- Closes the dust bin of a robot vacuum and is the handle by which the owner lifts the bin. Origin: robot centre, heights from the floor.
- Bin: x ±74, y −1.8 to 54.5, corners 4 mm, wall 2.2 mm, rim z 80. A foam seal on the rim is 1.4 mm thick when squeezed.
- Each end of the bin has a lug at y 26, 14 mm wide, standing 1 mm out, underside z 69.
- Filter inside: top z 78.2, front face at y 40.5 there; it must not tip forward.
- A 10 x 3 mm magnet at (62.5,45), underside z 75, tells the robot that the bin is in.
- Room: x ±77.6, top z 84.2.
- The fan draws the inside down by up to 13 kPa.
- In the robot, seals press on the bin's front, rear and +x end, and drag on it as it is lifted.
- Opened by hand, often; dusty, washed at times.
- 200,000 a year.

Suction pulls the lid down with 0.013 x 148 x 56 = 108 N, so stiffness matters more than strength. The plate is only 1.8 mm thick, since the room ends 1 mm above it. Two ribs, 8 mm deep, reach into the bin and keep the lid flat on its seal; the rear one also stops the filter from tipping.

There is no height for a handle above the plate, so a recess of 44 by 24 mm sinks into the bin, with a thin bar across it to pinch. Its walls stiffen the middle.

Two arms, 12 mm wide and 1.4 mm thick, snap under the bin's lugs. Bending 0.85 mm over 12.4 mm strains them by 1.5 x 1.4 x 0.85/12.4² = 1.2 %, which ABS stands many times.

The mould reaches through a window above each barb to form it, which saves slides. The magnet lies in an open cup and is glued in.

CAD program (CadQuery, mm):

```python
"""Bin lid."""

import math
import cadquery as cq

WALL = 2
THIN = 1.6
DRAFT = 0.6
SHUT_OFF = 3  # lean of an edge along which the mould's halves shut on each other
BOND = 0.12  # play of a glued seat
FOAM, THICK_FOAM, SQUEEZED = 2, 4, 0.7  # seals as cut, and the share of that which is left when fitted
SIDES = (1, -1)  # left, right
FLOOR = 31
BIN_X, BIN_Y, BIN_TOP, BIN_WALL = 74, (-1.8, 54.5), 80, 2.2
BIN_LATCH_Y = 26
BIN_LATCH_W = 12
BIN_LEDGE = 69
BIN_MAGNET = (62.5, 45)
BIN_MAGNET_Z = 75
BIN_LATCH = (0.15, 1.15, 2.55)  # tip of the barb, inside and outside of its arm, beyond the bin's wall
BIN_PIN_LEAN = 0.7  # by so much the mould's pin above each barb is wider at its window
FILTER_T = 9


def tan(degrees):
    return math.tan(math.radians(degrees))


SEAL_GAP, THICK_SEAL_GAP = SQUEEZED * FOAM, SQUEEZED * THICK_FOAM
BIN_LID_Z = BIN_TOP + SEAL_GAP


def rect(x0, x1, y0, y1, r=0):
    sketch = cq.Sketch().push([((x0 + x1) / 2, (y0 + y1) / 2)]).rect(x1 - x0, y1 - y0).reset()
    return sketch.vertices().fillet(r).reset() if r else sketch


def disc(d, at=(0, 0)):
    return cq.Sketch().push([at]).circle(d / 2).reset()


def drawn(sketch, z0, z1, lean=DRAFT):
    """The sketch extruded from z0 to z1, its sides leaning in by the draft."""
    return cq.Workplane("XY", origin=(0, 0, z0)).placeSketch(sketch).extrude(z1 - z0, taper=lean)


def hollow(sketch, mouth, floor, r, lean=DRAFT):
    """A pocket whose walls meet its floor in a radius."""
    return drawn(sketch, mouth, floor, lean).faces(">Z" if floor > mouth else "<Z").edges().fillet(r)


def bin_plan(more=0):
    return rect(-BIN_X - more, BIN_X + more, BIN_Y[0] - more, BIN_Y[1] + more, 4 + more)


def filter_back():
    return BIN_Y[1] - BIN_WALL - (BIN_TOP - FLOOR) * tan(DRAFT)


def filter_faces():
    """The foot of the filter's clean side, on its seal, and of its dirty side; it leans as the bin's wall does."""
    back = filter_back() + BIN_WALL * tan(DRAFT) - THICK_SEAL_GAP
    return back, back - FILTER_T


def bin_grip(more=0):
    return rect(-22 - more, 22 + more, 10 - more, 34 + more, 6 + more)


def bin_latches(x0, x1, more=0):
    centres = [(s * (BIN_X + (x0 + x1) / 2), BIN_LATCH_Y) for s in SIDES]
    return cq.Sketch().push(centres).rect(x1 - x0, BIN_LATCH_W + 2 * more).reset()


top, (barb, arm, back) = BIN_LID_Z + 1.8, BIN_LATCH
lip, tip = BIN_X - BIN_WALL - 0.6, BIN_LEDGE - 5
root = arm - (BIN_LID_Z - BIN_LEDGE) * tan(DRAFT)
hook = [(arm, BIN_LID_Z), (root, BIN_LEDGE), (barb, BIN_LEDGE), (barb, BIN_LEDGE - 0.6), (arm, BIN_LEDGE - 3), (arm + 0.1, tip), (back - 0.3, tip), (back, BIN_LID_Z)]
latches = (
    cq.Workplane("XZ", origin=(0, BIN_Y[1], 0))
    .polyline([(BIN_X + x, z) for x, z in hook])
    .close()
    .extrude(BIN_Y[1])
    .mirror("YZ", union=True)
    .intersect(drawn(bin_latches(-1, back + 1), BIN_LID_Z, tip, SHUT_OFF))
)

# Two ribs keep it flat on its seal; the rear one also holds the filter's top
rib_ys = (7, filter_faces()[1] + (BIN_LID_Z - FLOOR - BIN_WALL) * tan(DRAFT))
ribs = drawn(cq.Sketch().push([(0, y - 0.7) for y in rib_ys]).rect(2 * lip, 1.4).reset(), BIN_LID_Z, BIN_LID_Z - 8)
grip = drawn(bin_grip(THIN), BIN_LID_Z, BIN_LID_Z - 8, 10)

# The feet of these walls leave the lid in a radius, which ends within the rim
walls = (
    cq.Workplane("XY", origin=(0, 0, BIN_LID_Z))
    .box(4 * BIN_X, 4 * BIN_X, 1, centered=(True, True, False))
    .union(ribs)
    .union(grip)
    .edges(cq.selectors.BoxSelector((-BIN_X, BIN_Y[0], BIN_LID_Z - 0.01), (BIN_X, BIN_Y[1], BIN_LID_Z + 0.01)))
    .fillet(WALL / 4)
    .intersect(drawn(rect(-lip - 0.1, lip + 0.1, *BIN_Y), BIN_LID_Z, tip, 0))
)

rim = drawn(bin_plan(-BIN_WALL - 0.2), BIN_LID_Z, BIN_TOP - 1.6, 0)
inside = rect(-lip + 0.8, lip - 0.8, BIN_Y[0] + BIN_WALL + 1.4, BIN_Y[1] - BIN_WALL - 1.4, 1)
bar = drawn(rect(-0.8, 0.8, 10, 34), BIN_LID_Z - 7, top)  # bar to lift it by, over the middle of the seals' drag
magnet = drawn(disc(13.4, BIN_MAGNET), BIN_LID_Z, BIN_MAGNET_Z - 1.4)  # the rear board feels this magnet, and so the bin
flare = (top - BIN_LID_Z) * tan(DRAFT)  # the windows above the barbs widen upwards
windows = drawn(bin_latches(barb - BIN_PIN_LEAN - flare, arm + flare, flare), top, BIN_LID_Z)

result = (
    drawn(bin_plan(), BIN_LID_Z, top, 0)
    .union(drawn(bin_latches(-4, back, 3), BIN_LID_Z, top, 0))
    .union(rim)
    .cut(hollow(inside, BIN_TOP - 1.6, BIN_LID_Z, WALL / 4, 0))
    .union(walls)
    .cut(hollow(bin_grip(), top, BIN_LID_Z - 8 + THIN, THIN / 2, 10))
    .union(bar)
    .union(magnet)
    .cut(drawn(disc(10.3 + BOND, BIN_MAGNET), top, BIN_MAGNET_Z, 1))
    .union(latches)
    .cut(windows)
)
```
